We need a pivot pin for the drive linkage of a heavy robot arm, 1,200 a year. A link's end sits between the two ears of a fork. The pin must stay fast in the link and turn in the fork's bearings.

Sizes run from the link's middle plane:
- The link is 70 wide. Its bore is 44 on one half and 42 on the other.
- Taper roller bearings, 40 bore and 19 wide, have their inner faces at 57 on both sides.
- Shaft seals for a 50 land sit from 45 to 53 on both sides.
- On the 42 side a loose ring, 50 outside and 22 long, fills the space between link and bearing. On the 44 side there is nothing yet.
- Caps close the ears at 82.

The link pulls and pushes with up to 83 kN, shared by both bearings.

Half of 83 kN acts at each bearing's middle, 31.5 mm outside the link. On a 40 mm journal that is 41,500 x 31.5 / 6,283 = 208 MPa, so the pin is turned from heat-treated 42CrMo4 and ground.

It goes in from the 44 side. The two seats, 42.05 and 44.05, grip with 0.05 mm each. Because of the step they start to grip almost together, so the hard pressing lasts half the link's width. The leading journal passes both bores freely.

A collar of 50, from 35 to 57 on the 44 side, does three jobs: it stops the pin against the link, carries the seal and backs the bearing. The loose ring does the last two on the other side. The journals are 40.025, a light press in the bearings. The pin ends at 78 on both sides, clear of the caps.

All inside corners are rounded. The one that matters most is the step from 42.05 to 40.025, 34 from the middle: the bending is greatest there and reverses as the link pulls and pushes, so a crack can start from a sharp corner. This one has a radius of 0.6, which ends short of the loose ring. The corners at both ends of the collar have 0.8, which the 1 mm chamfers of the link's bore and the bearing clear. The step between the two seats has 0.5; the link's 44 bore runs 1 mm past the middle, which leaves room for it.

The part in CadQuery (millimetres):

```python
"""Link pin."""

import cadquery as cq

PRESS, JOURNAL_PRESS = 0.05, 0.025  # on the shaft's diameter
SHAFT, WIDTH, LAND, STEP, TONGUE, BEARING = 40, 19, 50, 0, 35, 57
NEAR_SEAT, FAR_SEAT = SHAFT + 2, SHAFT + 4
CUP = BEARING + WIDTH
LINK_PIN_END = CUP + 2

# Radii of the turned profile: the collar, which is the far seal's land, and the two seats in the tongue
journal, land = (SHAFT + JOURNAL_PRESS) / 2, LAND / 2
far_seat, near_seat = (FAR_SEAT + PRESS) / 2, (NEAR_SEAT + PRESS) / 2

# The load bends the shaft to and fro, so every inside corner is filleted; the last one ends short of the spacer
result = (
    cq.Workplane("XZ")
    .moveTo(0, -LINK_PIN_END)
    .lineTo(journal - 1.5, -LINK_PIN_END)
    .lineTo(journal, -LINK_PIN_END + 1.5)
    .lineTo(journal, -BEARING - 0.8)
    .tangentArcPoint((journal + 0.8, -BEARING), relative=False)
    .lineTo(land - 1, -BEARING)
    .lineTo(land, -BEARING + 1)
    .lineTo(land, -TONGUE)
    .lineTo(far_seat + 0.8, -TONGUE)
    .tangentArcPoint((far_seat, -TONGUE + 0.8), relative=False)
    .lineTo(far_seat, -STEP - 0.4)
    .lineTo(far_seat - 0.4, -STEP)
    .lineTo(near_seat + 0.5, -STEP)
    .tangentArcPoint((near_seat, -STEP + 0.5), relative=False)
    .lineTo(near_seat, TONGUE - 1 - 0.4)
    .lineTo(near_seat - 0.4, TONGUE - 1)
    .lineTo(journal + 0.6, TONGUE - 1)
    .tangentArcPoint((journal, TONGUE - 1 + 0.6), relative=False)
    .lineTo(journal, LINK_PIN_END - 1.5)
    .lineTo(journal - 1.5, LINK_PIN_END)
    .lineTo(0, LINK_PIN_END)
    .close()
    .revolve(360, (0, 0, 0), (0, 1, 0))
)
```
